When the cover of a switch is opened, a sprung pin rises and blocks the mechanism. This part guides the pin and houses its spring under a steel bridge 2.66 mm thick.

Datum: the bridge's underside, z up; mm.

- Pin: body 11 across and 12 long, with its lower face at z −4.5 when held down. Below it is a tail 5 across.
- Travel: 5. A clip on the tail, 9 across, has its upper face at z −22 when the pin is down, and must stop against this part at the end of the travel.
- Spring: 9 outside, around the tail, 10.5 long when the pin is down, pushing with about 10 N.
- A lever passes over the bridge, with its underside at z 8.5.
- Somebody may try to turn the blocked mechanism by hand, which pushes the pin sideways.
- 3,000 a year; greased.

The pin must not tilt when it is pushed sideways, so the cup guides it at two places far apart: the body in an 11.2 mm bore at the top, and the tail in a 5.2 mm hole through the floor.

The pin's positions give the lengths. The spring's lower end is at z −15, and the clip must stop at z −17, so the floor is 2 mm thick and the body 17 mm long.

The cup is turned and drilled from C10C bar, 17.5 mm across, and zinc plated. Its upper end is reduced to 14 mm and passes through the bridge. The wall there is 1.4 mm, thin enough to roll out into a rim 1 mm high, well below the passing lever. The shoulder beneath seats on the bridge.

The model, in OpenSCAD:

```openscad
// Lock cup, drawn upside down: z = 0 is the bridge's underside, and z runs down from it.

$fn = 96;

PLAY = 0.2;
ROLLED = 1;  // the height of a bush's rolled rim
LOCK_D = 11;
LOCK_TAIL = 5;
CUP_L = 17;
CUP_FLOOR = 2;
CUP_D = 17.462;
CUP_TAIL = [14, 2.66];  // diameter, grip

riveted = true;
eps = 0.01;

// Its tail, below z = 0, is rolled out to a rim, or still straight.
module bush(bore, body, tail, riveted, floor) {
    d = tail[0];
    grip = tail[1];
    rim_d = d + 2.5;
    below = grip + (riveted ? ROLLED : ROLLED * (rim_d^2 - bore^2) / (d^2 - bore^2));

    difference() {
        union() {
            cylinder(d = body[0], h = body[1]);
            translate([0, 0, -below]) {
                cylinder(d = d, h = below + eps);
                if (riveted)
                    cylinder(d = rim_d, h = ROLLED);
            }
        }
        translate([0, 0, -below - eps])
            cylinder(d = bore, h = below + body[1] - floor + eps);
    }
}

difference() {
    bush(LOCK_D + PLAY, [CUP_D, CUP_L], CUP_TAIL, riveted, CUP_FLOOR);
    translate([0, 0, CUP_L - CUP_FLOOR - eps])
        cylinder(d = LOCK_TAIL + PLAY, h = CUP_FLOOR + 2 * eps);
}
```
